- The outer shell of a mini stepper's oil damper. It holds the spare oil round the working tube and keeps the inner parts together.
- Datum: the axis of the damper's lower eye.
- Lower end: a drawn steel cup, 35.7 mm across, with straight sides from 19 to 26 mm. The joint must be oil-tight.
- Upper end: a rod guide, 35.8 mm across, under a cover with a 35.4 mm brim whose top lies at 154 mm. The cover's middle rises as a 25 mm boss.
- An O-ring under the brim seals against the shell's bore.
- The oil goes in before the cover, which must then be held down for good.
- Inside pressure stays below 1 bar.
- At its lowest, the shell's axis is 27 mm above the floor.
- 200,000 a year.

Pressure hardly matters here: 1 bar in a 36 mm bore with a 1 mm wall makes 1.8 MPa. The wall only has to weld and roll well, so the shell is sawn from 38 × 1 mm tube in S235. The 36 mm bore slides over cup and guide, and 8 mm stays free to the floor.

The tube starts 21 mm from the eye, so it overlaps the cup by 5 mm for a weld all round.

The upper end can't be welded once oil and seals are in. Its rim is rolled inward over the cover instead, to a 31.2 mm opening. That holds the brim by 2.1 mm all round, clears the boss, and takes up the length tolerance of the parts inside. The finished tube is 134 mm long. It is painted black.

CAD program (FreeCAD, mm):

```python
"""Outer tube. Its lower end lies on z = 0, 21 mm up from the axis of the damper's lower eye. Its rim is rolled over the cover until the parts inside are tight."""

import math

import FreeCAD as App
import Part
from FreeCAD import Vector

EYE_D = 26
BODY_D, BODY_WALL, BODY_FROM, BODY_LIP = 38, 1, 21, 2.4
BASE_T = 1.5
COVER_T = 1.5
BORE_L = 122
FOOT_SEAT = 6
GUIDE_H = 10
FOOT_AT = EYE_D / 2 + BASE_T
GUIDE_AT = FOOT_AT + FOOT_SEAT + BORE_L
BODY_L = GUIDE_AT + GUIDE_H + COVER_T + BODY_WALL - BODY_FROM

r, bore, under = BODY_D / 2, BODY_D / 2 - BODY_WALL, BODY_L - BODY_WALL
outer_radius, inner_radius = BODY_WALL + 0.4, 0.4

# Both arcs of the rolled rim share one centre
centre = Vector(r - outer_radius, 0, BODY_L - outer_radius)
diagonal = Vector(math.sqrt(0.5), 0, math.sqrt(0.5))

p1 = Vector(bore, 0, 0)
p2 = Vector(r, 0, 0)
p3 = Vector(r, 0, BODY_L - outer_radius)
p4 = Vector(r - outer_radius, 0, BODY_L)
p5 = Vector(bore - BODY_LIP, 0, BODY_L)
p6 = Vector(bore - BODY_LIP, 0, under)
p7 = Vector(bore - inner_radius, 0, under)
p8 = Vector(bore, 0, under - inner_radius)

profile = Part.Wire([
    Part.LineSegment(p1, p2).toShape(),
    Part.LineSegment(p2, p3).toShape(),
    Part.Arc(p3, centre + diagonal * outer_radius, p4).toShape(),
    Part.LineSegment(p4, p5).toShape(),
    Part.LineSegment(p5, p6).toShape(),
    Part.LineSegment(p6, p7).toShape(),
    Part.Arc(p7, centre + diagonal * inner_radius, p8).toShape(),
    Part.LineSegment(p8, p1).toShape(),
])

result = Part.Face(profile).revolve(Vector(0, 0, 0), Vector(0, 0, 1), 360)
Part.show(result)
```
